The joint between a sensing rope and its lead needs an outer cover that keeps coolant out and ties the two braids together. Take the cut end of the lead's 3.2 mm braid as zero; the rope's 2.8 mm braid starts at 18 mm. Between them run two cores, 1.25 mm across at 1.3 mm pitch. Each carries an insulated joint 1.6 mm across and 8 mm long, centred at 4.5 mm on one core and 13.5 mm on the other. The covered joint may be up to 6.5 mm across and stiff for up to 40 mm. It may lie in water or glycol mix at up to 85 °C. Yearly need: 100,000.

Braid is the difficulty here, since coolant can travel along its yarn beneath a plain tube. The cover is therefore cross-linked polyolefin shrink tube with a hot-melt lining, which soaks into the yarn and fills the room round the cores.

The joints need the 18 mm between the braids. Adding 8 mm on each braid makes 34 mm, inside the 40 mm allowed. The bore shrinks to 88% of each braid's diameter: 2.82 mm on the lead and 2.46 mm on the rope.

Outside it is a plain 4.2 mm cylinder, which leaves about 0.65 mm of wall and lining over the joints. The tube waits on the lead while the joints are made, so its expanded bore must pass 3.2 mm. It is then shrunk from the middle outward, so that air leaves at the ends. Sealing is to be tested by immersion.

CAD program (CadQuery, mm):

```python
"""Splice cover. x runs towards the rope from the cover's end on the lead, 8 mm before the cut end of the lead's braid."""

import cadquery as cq

SLEEVE_D, ROPE_D = 3.2, 2.8  # both braids are round and smooth
CORE_PITCH = 1.3
CORE_D = 1.25
SEAL = 0.88  # a sealing tube squeezes its braid by 12%
UPPER, LOWER = 1, -1
COVER_L, COVER_D, COVER_LAP = 34.0, 4.2, 8.0
BAND_X = {UPPER: 12.5, LOWER: 21.5}
BAND_SLEEVE_L = 8.0
BAND_SLEEVE_D = 1.6


def rod(d, start, end, z=0.0):
    return cq.Workplane("YZ", origin=(start, 0, z)).circle(d / 2).extrude(end - start)


cover = (
    rod(COVER_D, 0, COVER_L)
    .cut(rod(SEAL * SLEEVE_D, 0, COVER_LAP))
    .cut(rod(SEAL * ROPE_D, COVER_L - COVER_LAP, COVER_L))
)
for side, x in BAND_X.items():
    z = side * CORE_PITCH / 2
    cover = (
        cover
        .cut(rod(CORE_D, COVER_LAP, COVER_L - COVER_LAP, z))
        .cut(rod(BAND_SLEEVE_D, x - BAND_SLEEVE_L / 2, x + BAND_SLEEVE_L / 2, z))
    )

result = cover
```
